- Holds the motor, rear shaft bearing and brake in a robot arm joint. Datum: front face, z = 0, rising to the rear.
- Stator: core Ø115, z 7 to 31; windings Ø107, to z 35; leads leave at 90°, radius 55.5.
- Front plate: pilot Ø115.11 × 1.5.
- Twelve M5 screws from the front, radius 66, every 30° from 15°. Those at 75° and 255° end here; ten go on into the shell.
- Shell: bears at z 8.5; bore Ø142.06 before it, Ø123 behind.
- Bearing: 25 × 37 × 7, from z 36.5, with a 1.2 mm spring behind.
- Brake: bore Ø42, face z 44; M3 at radius 32, 30°/150°/270°.
- Board carrier: bore Ø76, foot z 42.5; M3 at radius 42, 30°/150°/210°/330°.
- Loads: 459 N m through the clamped front faces; motor 9 N m.
- 1,000 a year.

Stator and bearing must share one axis, so both seats belong in one turned part. I turn it from 6061-T6 bar, which also carries the motor's heat to the shell.

- The barrel is Ø121.5, 0.75 mm clear of the shell all round. With a Ø115.15 stator bore, that leaves a 3.2 mm wall. The 0.15 mm play is for epoxy.
- A step at z 31 stops the stator core.
- The front flange is 8.5 mm thick and sits between front plate and shell. Friction there needs 459 / (0.066 × 10 × 0.15) = 4.6 kN from each of the ten screws.
- The end wall is 6 mm under the carrier, all of it thread for the M3 screws. They end 1.5 mm short of the windings.
- The bearing bore is 8.2 mm deep, for bearing and spring, with a 1.5 mm lip behind.
- An 11 mm notch at 90° lets the leads out.

The part in CadQuery (millimetres):

```python
"""Large motor housing. Its front face, z = 0 in the brief, lies at z = -32.5 here; the rear is up in both."""

import math
import cadquery as cq

CLOSE_SLIP = 0.02  # clearance, on the diameter, where a pilot centres a bearing or the wave generator
STATOR_BOND = 0.15  # play, on the diameter, for the epoxy between steel and warm aluminium
LEAD = 0.5  # lead-in chamfers
BREAK = 0.3  # lead-ins of thin walls
CLEARANCE = {2.5: 2.9, 3: 3.4, 4: 4.5, 5: 5.5, 8: 9}
GEAR_SCREWS = 12  # two of them hold the module together on the bench
BENCH_SCREWS = (2, 8)
PILOT = 1.5  # height of the bearing plate's pilots
LIP = 1.5  # behind a bearing's outer ring
SPRING_ROOM = 1.2
WINDING_GAP = 1.5
END_TURNS = 4
BRAKE_SCREW_ANGLES, CARRIER_SCREW_ANGLES = (30, 150, 270), (30, 150, 210, 330)
LEAD_NOTCH, NOTCH_CORNER = 11, 3.5  # the way for the motor leads

rear_bearing = (25, 37, 7)
small_screw, post_r, carrier_bore = 3, 42, 76
screw, motor_flange, motor_od, rear_wall, carrier_grip = 5, 8.5, 121.5, 7.5, 6
gear_d, gear_r = 142, 66
stator_d, stator_length, brake_r = 115, 32, 32

# heights
motor_z = -32.5
seat_z = motor_z + motor_flange
stator_z = motor_z + PILOT + WINDING_GAP
stack_end = stator_z + stator_length - END_TURNS
wall_z = stator_z + stator_length + WINDING_GAP
rear_z = wall_z + rear_wall
step_z = rear_z - PILOT
floor = wall_z + rear_bearing[2] + SPRING_ROOM
boss_z = floor + LIP

# diameters
race = rear_bearing[1]
boss_d = race + 5
od = gear_d - 0.4
winding_d, stator_seat = stator_d - 8, stator_d + STATOR_BOND


def spaced(count, phase=0.0):
    """Even angles, the first a share of a pitch from +x."""
    return [(k + phase) * 360 / count for k in range(count)]


def axial(radius, angles):
    """Places on a circle."""
    return [(radius * math.cos(math.radians(a)), radius * math.sin(math.radians(a))) for a in angles]


def outline(*corners):
    """A half section as (r, z) points, from (diameter, z) or (diameter, z, chamfer) corners."""
    points = []
    for k, (d, z, *chamfer_size) in enumerate(corners):
        here = cq.Vector(d / 2, z)
        neighbours = [cq.Vector(c[0] / 2, c[1]) for c in (corners[k - 1], corners[(k + 1) % len(corners)])]
        points += [here + (n - here).normalized() * chamfer_size[0] for n in neighbours] if chamfer_size else [here]
    return [(round(p.x, 4), round(p.y, 4)) for p in points]


def gear_screw_angles(bench):
    return [a for k, a in enumerate(spaced(GEAR_SCREWS, 0.5)) if (k in BENCH_SCREWS) == bench]


def drilled(places, z, d, depth):
    """Cutters for a pattern of holes, upward from z, or downward if the depth is negative."""
    return cq.Workplane("XY", origin=(0, 0, z)).pushPoints(places).circle(d / 2).extrude(depth)


motor_section = outline(
    (stator_seat, motor_z, LEAD), (od, motor_z, BREAK), (od, seat_z, LEAD), (motor_od, seat_z), (motor_od, step_z, LEAD),
    (carrier_bore - CLOSE_SLIP, step_z), (carrier_bore - CLOSE_SLIP, rear_z, BREAK),
    (boss_d - 0.1, rear_z), (boss_d - 0.1, boss_z, LEAD), (race - 4, boss_z, BREAK), (race - 4, floor), (race, floor), (race, wall_z, LEAD),
    (winding_d + 2, wall_z), (winding_d + 2, stack_end), (stator_seat, stack_end))

notch = (
    cq.Workplane("XY", origin=(0, winding_d / 2 - 0.5 + 20 / 2, stack_end - LEAD))
    .rect(LEAD_NOTCH, 20)
    .extrude(boss_z - stack_end)
    .edges("|Z")
    .fillet(NOTCH_CORNER)
)

cup = (
    cq.Workplane("XZ")
    .polyline(motor_section)
    .close()
    .revolve(360, (0, 0, 0), (0, 1, 0))
    .cut(notch)
    # gear screws
    .cut(drilled(axial(gear_r, gear_screw_angles(False)), motor_z, CLEARANCE[screw], motor_flange + 0.5))
    # bench screws, tapped
    .cut(drilled(axial(gear_r, gear_screw_angles(True)), motor_z, screw, motor_flange + 2))
    # brake screws, tapped
    .cut(drilled(axial(brake_r, BRAKE_SCREW_ANGLES), rear_z, small_screw, -(rear_wall + 1.5)))
    # carrier screws, tapped
    .cut(drilled(axial(post_r, CARRIER_SCREW_ANGLES), step_z, small_screw, -(carrier_grip + 1)))
)

result = cup
```
